- Lower half of the case for a satellite receiver on a drone's roof.
- Datum: centre of the roof's flat seat, z up, y aft, mm. The seat is a recess 50.3 across.
- Four 2.2 mm tapping screws come up through the roof on a 17 mm radius, at 0, 90, 180 and 270 degrees, into bosses on the lid. The bosses are 5.6 across and end at z = 1.5.
- The lid's spigot is 40.9 across, and its shoulder rests at z = 5.5.
- Inside lies a receiver 26 mm square and 7 high, on 1 mm foam tape. Its lead comes through a 10 mm hole in the roof at y = -9, plug first.
- Light loads, fair weather, visible from above.
- 200 a year.

This is a shallow cup that the screws clamp between roof and lid. A 1.5 mm floor fills the space under the lid's bosses, so tightening pulls all three parts together and no screw head shows outside.

PA12 powder printing suits the number, needs no mould, and takes paint after smoothing. The bore is 41.5 mm, which leaves 0.3 mm all round the lid's spigot. At 49.5 mm outside, the wall is 4 mm thick. That gives the lid a flat ledge 2 mm wide to rest on and room for a 2 mm rounding on the upper outer edge.

The floor has four 2.6 mm clearance holes, and a 10 mm hole off centre that passes the lead's plug. The rest of the floor stays flat for the foam tape.

CAD program (build123d, mm):

```python
"""Puck base."""

import math
from build123d import *

def sin(degrees):
    return math.sin(math.radians(degrees))


def cos(degrees):
    return math.cos(math.radians(degrees))


PUCK_D, PUCK_BASE_H, PUCK_FLOOR, PUCK_BORE = 49.5, 5.5, 1.5, 41.5
PUCK_SCREW_R = 17
PUCK_SCREW_CLEAR = 2.6
PUCK_LEAD_Y = -9
PUCK_LEAD_D = 10
ON_FLOOR = (Align.CENTER, Align.CENTER, Align.MIN)
PUCK_SCREWS = [(PUCK_SCREW_R * cos(a), PUCK_SCREW_R * sin(a)) for a in range(0, 360, 90)]

with BuildPart() as base:
    Cylinder(PUCK_D / 2, PUCK_BASE_H, align=ON_FLOOR)
    fillet(base.edges().sort_by(Axis.Z)[-1], 2)
    with Locations((0, 0, PUCK_FLOOR)):
        Cylinder(PUCK_BORE / 2, PUCK_BASE_H, align=ON_FLOOR, mode=Mode.SUBTRACT)
    with BuildSketch():
        with Locations(*PUCK_SCREWS):
            Circle(PUCK_SCREW_CLEAR / 2)
        with Locations((0, PUCK_LEAD_Y)):
            Circle(PUCK_LEAD_D / 2)
    extrude(amount=PUCK_FLOOR, mode=Mode.SUBTRACT)

result = base.part
```
